This is the upright of a survey boat's folding mast. Heights are from its foot, which hangs in a slot 41 mm wide, between cheeks 41.3 mm apart. A solid pivot block, 38.1 mm wide, is welded to its rear from 29 to 161 mm, and the mast is held by the block's upper end at 145 mm. Two flat spreaders, cut to suit it, are welded on with their top faces at 347 and 495 mm, and a cap closes the top. A lamp housing is held to the front by two M3 screws, at 359 and 377 mm. Gear on the mast throws 150 N sideways at the upper spreader, in salt spray. Twenty are made a year.

I choose round 6061-T6 tube, 38.1 mm outside with a 3.175 mm wall. It is a stock size, welds well, is equally stiff in every direction and matches the pivot block's width, so both pass between the cheeks.

The worst bending is where the block holds it: 150 N x 0.35 m = 52 N m. The section modulus is 2,810 mm³, so the stress is 19 MPa, which leaves plenty even where welding has softened the alloy. A thinner tube would carry that, but the wall also has to hold the lamp's two M3 threads, and here they get about six turns each without inserts.

The tube is sawn to 513 mm. That leaves 18 mm above the upper spreader for its weld and for the cap. The only other work is the two tapped holes in front. It is powder coated after welding.

The model, in CadQuery:

```python
"""Mast tube. z = 0 lies 5 mm below its foot, and its front faces -y."""

import cadquery as cq

MAST_D = 38.1
MAST_WALL = 3.175
MAST_FOOT = 5
MAST_TOP = 518
LIGHT_Z = 373
SIDES = (-1, 1)  # lower and upper lamp screw

LIGHT_SCREWS = [(0, s * 9) for s in SIDES]

tube = (
    cq.Workplane("XY", origin=(0, 0, MAST_FOOT))
    .circle(MAST_D / 2)
    .circle(MAST_D / 2 - MAST_WALL)
    .extrude(MAST_TOP - MAST_FOOT)
)

screw_holes = (
    cq.Workplane("XZ", origin=(0, -MAST_D / 2 - 1, LIGHT_Z))
    .pushPoints(LIGHT_SCREWS)
    .circle(3 / 2)
    .extrude(-(MAST_WALL + 2))
)

result = tube.cut(screw_holes)
```
